This part carries everything on a small indoor two-wheel robot car. Positions are sideways / forward from the drive axle's middle, in mm.

- Two motor feet: M2.5 screws at ±15, ±26.2 and ±37.4 / ±9.4.
- Circuit board: M3 at ±25.5 / 26 and 43.
- Battery, 48 x 25: centred at 0 / 76, with a 2.5 wide strap 3.7 left of centre.
- Sensor bracket: M3 at ±9.8 / 111.4.
- Snap-in casters: ±46 / 115.5; neck 11.3 diameter and 2.6 long, barb 12.
- Line sensor underneath: M2 at ±34.5 / 118.5. Its plugs, 28 x 2.5, rise through at 3 right / 118.5.

The 41 mm wheels have inner faces at ±47.8. Each motor foot can bend the part with 890 N mm. Stay within 180 x 140 mm overall. Keep it light and cheap; we need 500 a year.

Everything attaches from above or below, so a flat sheet is enough. Acrylic is light, and a laser cuts outline and holes in one set-up without a tool.

The casters settle the thickness: 2.5 mm leaves 0.1 mm play in their 2.6 mm necks. Acrylic this thin can vary by about 0.25 mm, so measure the sheet before cutting and use none over 2.6 mm. Their holes are 11.4 mm, so the 12 mm barbs snap through and hold.

The plate is 153.8 mm long. It is 90 mm wide between the wheels, which leaves 2.8 mm to each, and widens to 118 mm at the nose to put material round the casters. Screw holes are 0.4 mm over their screws.

A pointed slot, 41 x 3.6 mm, passes the sensor plugs. Two 4.5 x 2.5 mm slots hold the strap close to the battery's sides. Long slots along the waist take out weight. The nose also has a second slot and spare holes.

Acrylic is brittle, so the area round the motor screws needs a load test.

The plate has no cut-out between the motor feet. It runs on forward there, but counting only the 30 mm or so in line with the feet, 890 N mm gives 890 x 6 / (30 x 2.5²) = 28 MPa. Acrylic breaks at about 70 MPa. A decorative arrow cut out there, 5.7 mm long, would leave 24.3 mm and give 35 MPa, and its sharp corners can more than double the stress.

CAD program (build123d, mm):

```python
"""Chassis plate.

x points to the car's left and -y forward. The origin is under the drive axle's middle, on the plate's underside.
"""

from build123d import *

CUT_CLEAR = {2: 2.4, 2.5: 2.9, 3: 3.4}  # ISO 273 medium, for hole patterns that the laser cuts
PLATE_T = 2.5
SIDE_X, LOBE_X = 45, 59
WAIST_Y, WAIST_IN, WAIST_FLAT, WAIST_SLOPE = -68.7, 4.5, 10, 10.7
SLOT_X, SLOT_W, SLOT_L, SLOT_TIP = (31.3, 38.7), 3.5, 45.2, 3
EAR_Y = -34
EAR = [(SIDE_X, 12), (50, 7), (55.3, 7), (LOBE_X, 3)]  # half an ear, from its middle line
EAR_SLOT = [(54, 1.1), (53.1, 2), (48.2, 2), (44.3, 6), (44.3, 7.7), (45.8, 7.9), (49.5, 4.2), (54.6, 4.2), (56.6, 2.1)]
TAIL = [(0, 17.5), (2, 15), (10.8, 15), (15, 17.7), (30.2, 17.7), (34.7, 21.3), (40.7, 21.3), (SIDE_X, 17)]
NOSE = [(SIDE_X, -91.5), (49.7, -96.2), (55.3, -96.2), (LOBE_X, -100), (LOBE_X, -112.7), (52.7, -126), (43.7, -126), (37.3, -132.5),
        (28.7, -132.5), (22.5, -130.5), (11.2, -130.5), (10.3, -132), (9, -129.2), (3, -129.2), (0, -132.3)]
NOSE_SLOT_L, NOSE_SLOT_W, NOSE_SLOT_TIP, SPARE_ROW_Y = 41, 3.6, 2.5, -124.7
SPARE_HOLES = [(24, -101, 3.2), (38.3, -101, 3.2), (46.7, -98.8, 2.6), (51, -103.9, 6), (55.3, -109, 2.6), (34.5, -125.7, 2.4)]
TIE_SLOT = (4.5, 2.5)
CASTER_X = 46
CASTER_Y = -115.5
CASTER_D = 12
CASTER_BARB = 0.3
CASTER_SEAT = CASTER_D - 2 * CASTER_BARB
FOOT_SCREW_Y = 9.4
FOOT_SCREW_X, FOOT_SCREW_PITCH = 26.2, 11.2
FOOT_SCREWS = [(FOOT_SCREW_X + k * FOOT_SCREW_PITCH, side * FOOT_SCREW_Y) for k in (-1, 0, 1) for side in (1, -1)]  # M2.5, clearance holes here; the threads are in the motor feet
ARRAY_Y = -118.5
ARRAY_SCREW_X = 34.5
CARRIER_Y = -34.5
CARRIER_SCREWS = [(sx * 25.5, sy * 8.5) for sx in (1, -1) for sy in (1, -1)]
STAND_Y = -107
STAND_SCREW_X, STAND_SCREW_Y = 9.8, -4.4
BATTERY_Y = -76
BATTERY_W = 25
TIE_X = 3.7


def both_sides(half):
    """The closed outline of which half is the side x >= 0."""
    return half + [(-x, y) for x, y in reversed(half) if x]


def pointed_slot(length, width, tip):
    return both_sides([(length / 2 - tip, width / 2), (length / 2, 0), (length / 2 - tip, -width / 2)])


def waist(x):
    """The inward bow of the waist, on a line that runs at x before and after it."""
    half = WAIST_FLAT / 2
    return [(x, WAIST_Y + half + WAIST_SLOPE), (x - WAIST_IN, WAIST_Y + half), (x - WAIST_IN, WAIST_Y - half), (x, WAIST_Y - half - WAIST_SLOPE)]


ear = [(x, EAR_Y + y) for x, y in EAR] + [(x, EAR_Y - y) for x, y in reversed(EAR)]
ear_slot = [(x, EAR_Y + y) for x, y in EAR_SLOT] + [(x, EAR_Y - y) for x, y in reversed(EAR_SLOT)]
back, front = WAIST_Y + SLOT_L / 2, WAIST_Y - SLOT_L / 2
waist_slots = [[(x, back + SLOT_TIP), (x + SLOT_W / 2, back), *waist(x + SLOT_W / 2), (x + SLOT_W / 2, front),
                (x, front - SLOT_TIP), (x - SLOT_W / 2, front), *waist(x - SLOT_W / 2)[::-1], (x - SLOT_W / 2, back)] for x in SLOT_X]
holes = [*SPARE_HOLES, (CASTER_X, CASTER_Y, CASTER_SEAT), (ARRAY_SCREW_X, ARRAY_Y, CUT_CLEAR[2]), (STAND_SCREW_X, STAND_Y + STAND_SCREW_Y, CUT_CLEAR[3]),
         *[(x, y, CUT_CLEAR[2.5]) for x, y in FOOT_SCREWS], *[(x, CARRIER_Y + y, CUT_CLEAR[3]) for x, y in CARRIER_SCREWS if x > 0]]
with BuildPart() as plate:
    with BuildSketch():
        Polygon(*both_sides(TAIL + ear + waist(SIDE_X) + NOSE), align=None)
        for side in (1, -1):
            for slot in (ear_slot, *waist_slots):
                Polygon(*[(side * x, y) for x, y in slot], align=None, mode=Mode.SUBTRACT)
            for x, y, d in holes:
                with Locations((side * x, y)):
                    Circle(d / 2, mode=Mode.SUBTRACT)
            with Locations((TIE_X, BATTERY_Y + side * (BATTERY_W + TIE_SLOT[1]) / 2)):
                SlotOverall(*TIE_SLOT, mode=Mode.SUBTRACT)
        with Locations((0, ARRAY_Y), (0, SPARE_ROW_Y)):
            Polygon(*pointed_slot(NOSE_SLOT_L, NOSE_SLOT_W, NOSE_SLOT_TIP), align=None, mode=Mode.SUBTRACT)
    extrude(amount=PLATE_T)

result = plate.part
```
